The hinged rear cover of a shielded jack turns on loose pins, which can't be trusted to carry the cable screen's current. This spring joins the cover to the front body whenever the cover is shut. Aim at about 5 N.

Datum: the jack's face for y (rearward), its centre plane for z, positive toward this cover; mm. The body offers a slot 8.8 wide, z 8.0 to 9.1, from y 14.1 to 17.5, open at the rear, from which the spring is pushed in. Its floor at z 8 continues to y 19.3. The shut cover's inside is a flat roof at z 9.9 with a clear window 8.6 wide; a bulkhead stands at y 23. The cover swings away from the body on a pivot at y 15.3, z 9, and must find the spring again on closing. Both parts are nickel-plated zinc. Quantity 1,000,000 a year.

I bend a strip of 0.15 mm stainless spring steel, type 301, into a shallow V. One end wedges against the top of the slot at y 14.5, the V's bottom bears on the body's floor near y 17, and the long arm climbs to the cover's roof near y 21.5. The last 0.9 mm turns down again, so the closing cover meets a rounded crest and not an edge.

The strip is 8 mm wide and passes the 8.6 window with 0.3 a side. Barbs in the slot widen it to 8.84, slightly more than the slot, and keep it in when the cover is open.

These are its sizes in place. The die must bend the arm further out, so that the cover presses it down; the 5 N is to be set by trial bends. A progressive die makes it in one pass.

The model, in CadQuery:

```python
"""Bond spring, as it lies under the shut cover: y runs back from the jack's face, z from its centre plane toward the cover."""

from math import atan2, cos, sin

import cadquery as cq

PLAY = 0.1
BITE = 0.04  # of a stamping's edge into the wall of its seat
BOSS_Y = 14.1
HALF_H = 10.9
PRESS_Y = 23
TONGUE_W = 8.6
LEAF_T = 0.15
BOND_W, BOND_R, BOND_BARB_L = 8, 0.6, 1.8
BOND_CORNERS = ((14.5, 9), (17, 8.03), (21.5, 9.86), (22.4, 9.55))


def rim(corners, headings, offset):
    """The corners of a strip's face, offset to the left of its middle."""
    normals = [(-sin(heading), cos(heading)) for heading in headings]
    points = []
    for (u, v), a, b in zip(corners, normals[:1] + normals, normals + normals[-1:]):
        scale = offset / (1 + a[0] * b[0] + a[1] * b[1])
        points.append((u + scale * (a[0] + b[0]), v + scale * (a[1] + b[1])))
    return points


def bend_edge(point):
    """Selects the edge across the strip at this point of its side view."""
    return cq.selectors.NearestToPointSelector((0, *point))


def bond_side():
    """One edge of the bond spring, with its barb: half width, and length along the strip."""
    return [(BOND_W / 2, 0), (TONGUE_W / 2 + PLAY + BITE / 2, BOND_BARB_L), (BOND_W / 2, BOND_BARB_L + PLAY)]


headings = [atan2(b[1] - a[1], b[0] - a[0]) for a, b in zip(BOND_CORNERS, BOND_CORNERS[1:])]
upper = rim(BOND_CORNERS, headings, LEAF_T / 2)
lower = rim(BOND_CORNERS, headings, -LEAF_T / 2)
strip = (
    cq.Workplane("YZ")
    .polyline(upper + lower[::-1])
    .close()
    .extrude(BOND_W, both=True)
    .edges(bend_edge(upper[1]) + bend_edge(lower[2]))
    .fillet(BOND_R)
    .edges(bend_edge(lower[1]) + bend_edge(upper[2]))
    .fillet(BOND_R + LEAF_T)
)

side = [(x, BOND_CORNERS[0][0] + s * cos(headings[0])) for x, s in bond_side()]
side = [(BOND_W / 2, BOSS_Y), *side, (BOND_W / 2, PRESS_Y)]
plan = (
    cq.Workplane("XY")
    .polyline(side + [(-x, y) for x, y in reversed(side)])
    .close()
    .extrude(HALF_H)
)

result = strip.intersect(plan)
```
